This scoop leads a dredging robot through silted pipes and guides the silt to a suction mouth. Measure from the middle of its front edge, to the rear and up from its underside.

- A stirrer turns about an upright axis 21 mm behind the edge. Its blades sweep 168 mm across, from 39 to 58 mm up.
- The suction pipe, 89 mm across, has its axis 175 mm behind the edge.
- An upright 6 mm steel plate carries the scoop. Its front face is 229 mm behind the edge.

Stones of 20 mm must pass between blades and scoop. Clear a path at least 225 mm wide, but stay under 270 mm overall.

The front edge takes 800 N from ahead, 500 N from below and 10 kg of silt. Everything is wet and abrasive. We make 30 a year.

A flat floor would fail. With 500 N under the edge, 229 mm from the carrier, a 73 × 4 mm section sees about 590 MPa. Folding up a wall on each side turns the floor into a channel, and the same load gives about 17.5 MPa. So the scoop is one 4 mm sheet of S235, laser-cut and folded twice.

The front edge is 240 mm wide. The walls close in at 20 degrees a side and lead silt towards the pipe. They pass the blades' tips at 25 mm, which lets a 20 mm stone through. Over the walls the scoop measures 248 mm.

The walls rise from 31 mm at the front to 56 mm at the rear, where the bending is greatest. They start 10 mm behind the edge, so the fold stays clear of the bevel.

The edge is ground at 40 degrees to a 1 mm land. The carrier plate is welded in.

CAD program (CadQuery, mm):

```python
"""Scoop. A trapezoid floor with two folded walls; the lip is ground to a bevel.

The origin lies on the underside, 163 mm behind the middle of the front edge; y points to the rear and z up.
"""

from math import cos, radians, sin, tan
import cadquery as cq

PIPE_D = 88.9
RISER_Y = 12
SCOOP_T = 4
SCOOP_BEND_R = 4
LIP_Y = -163
LIP_HALF = 120
FLARE = 20
LIP_L, LIP_LAND, LIP_BEVEL, WALL_FRONT_H, WALL_REAR_H = 10, 1, 40, 31, 56
PAD_T = 10
BACK_T = 6
PAD_Y = RISER_Y + PIPE_D / 2
BACK_Y = PAD_Y + PAD_T + BACK_T
SCOOP_REAR = BACK_Y + SCOOP_T


def floor_half(y):
    """Half the width of the scoop's flat floor."""
    return LIP_HALF - (y - LIP_Y) * tan(radians(FLARE))


WALL_L = (SCOOP_REAR - LIP_Y - LIP_L) / cos(radians(FLARE))
WALL_TOP = [(0, WALL_FRONT_H - 6), (6, WALL_FRONT_H), (WALL_L * 0.55, WALL_REAR_H - 10), (WALL_L * 0.6, WALL_REAR_H), (WALL_L - 8, WALL_REAR_H), (WALL_L, WALL_REAR_H - 8)]  # (along the wall, above the underside)

outer, flare = SCOOP_BEND_R + SCOOP_T, radians(FLARE)
along = cq.Vector(-sin(flare), cos(flare), 0)
outward = cq.Vector(cos(flare), sin(flare), 0)
start = cq.Vector(floor_half(LIP_Y + LIP_L), LIP_Y + LIP_L, 0)
mid = sin(radians(45))

bend = (
    cq.Workplane(cq.Plane(start, outward, along * -1))
    .moveTo(0, 0)
    .threePointArc((outer * mid, outer - outer * mid), (outer, outer))
    .lineTo(SCOOP_BEND_R, outer)
    .threePointArc((SCOOP_BEND_R * mid, outer - SCOOP_BEND_R * mid), (0, SCOOP_T))
    .close()
    .extrude(-WALL_L)
)
wall = (
    cq.Workplane(cq.Plane(start + outward * SCOOP_BEND_R, along, outward))
    .polyline([(0, outer), *WALL_TOP, (WALL_L, outer)])
    .close()
    .extrude(SCOOP_T)
    .union(bend)
)
floor = (
    cq.Workplane("XY")
    .polyline([(LIP_HALF, LIP_Y), (floor_half(SCOOP_REAR), SCOOP_REAR), (-floor_half(SCOOP_REAR), SCOOP_REAR), (-LIP_HALF, LIP_Y)])
    .close()
    .extrude(SCOOP_T)
)
bevel = (
    cq.Workplane("YZ")
    .polyline([(LIP_Y, LIP_LAND), (LIP_Y + (SCOOP_T - LIP_LAND) / tan(radians(LIP_BEVEL)), SCOOP_T), (LIP_Y, SCOOP_T)])
    .close()
    .extrude(LIP_HALF, both=True)
)

result = floor.union(wall).union(wall.mirror("YZ")).cut(bevel)
```
